- Level arm that carries a robot's tow ball out behind its body.
- Datum: ball axis at the arm's upper face.
- Root: an upright hitch plate, 120 wide, 286 ahead of the ball axis.
- Ball: M20 shank through the arm, on a hexagonal spacer 31.75 across flats above, with a 37 mm washer and nut below.
- Two upright ribs, 4.8 thick, run under the arm at 18 either side of the middle, from the plate to 34 short of the ball axis.
- Pull: 850 N level, 74 above the datum.
- The arm passes through an opening in the rear cover, 100 wide, whose upper edge is 5 above the datum.
- Outdoor-grade finish; knocks from drawbars.
- 100 a year.

The pull acts well above the arm, so it bends it more than it stretches it. To the middle of a 9.53 mm plate the lever is 79 mm, which makes 67 N m. The weakest section is at the ball's hole, where the ribs have ended: 90 mm less the 21 mm hole. There 67,000 / (69 x 9.53² / 6) gives 64 MPa, about a quarter of S235's yield.

The 90 mm width comes from the cover's opening and leaves 5 mm each side. A flat laser-cut blank is all it takes. The ribs and the hitch plate are welded to it, so it needs no fold or thread of its own.

The end runs 32 mm past the ball axis, which supports the whole washer, and its corners are rounded to 24 mm because people walk past them. It is powder coated after welding.

The part in CadQuery (millimetres):

```python
"""Hitch arm."""

import cadquery as cq

PLATE_T = 6.35
HEAVY_T = 9.53
POST_T = 12.7
CLEAR = {3: 3.4, 4: 4.5, 5: 5.5, 6: 6.6, 8: 9, 10: 11, 12: 13, 20: 21}  # clearance holes, ISO 273
REAR_WEB_Y = 280
BALL_Y = 585
HITCH_W = 90
HITCH_Y = REAR_WEB_Y + PLATE_T
HITCH_FACE = HITCH_Y + POST_T

root = HITCH_FACE - BALL_Y
arm = (
    cq.Workplane("XY", origin=(0, root, -HEAVY_T))
    .box(HITCH_W, 32 - root, HEAVY_T, centered=(True, False, False))
    .edges("|Z")
    .edges(">Y")
    .fillet(24)
    .faces(">Z")
    .workplane(origin=(0, 0, 0))
    .hole(CLEAR[20])
)

result = arm
```
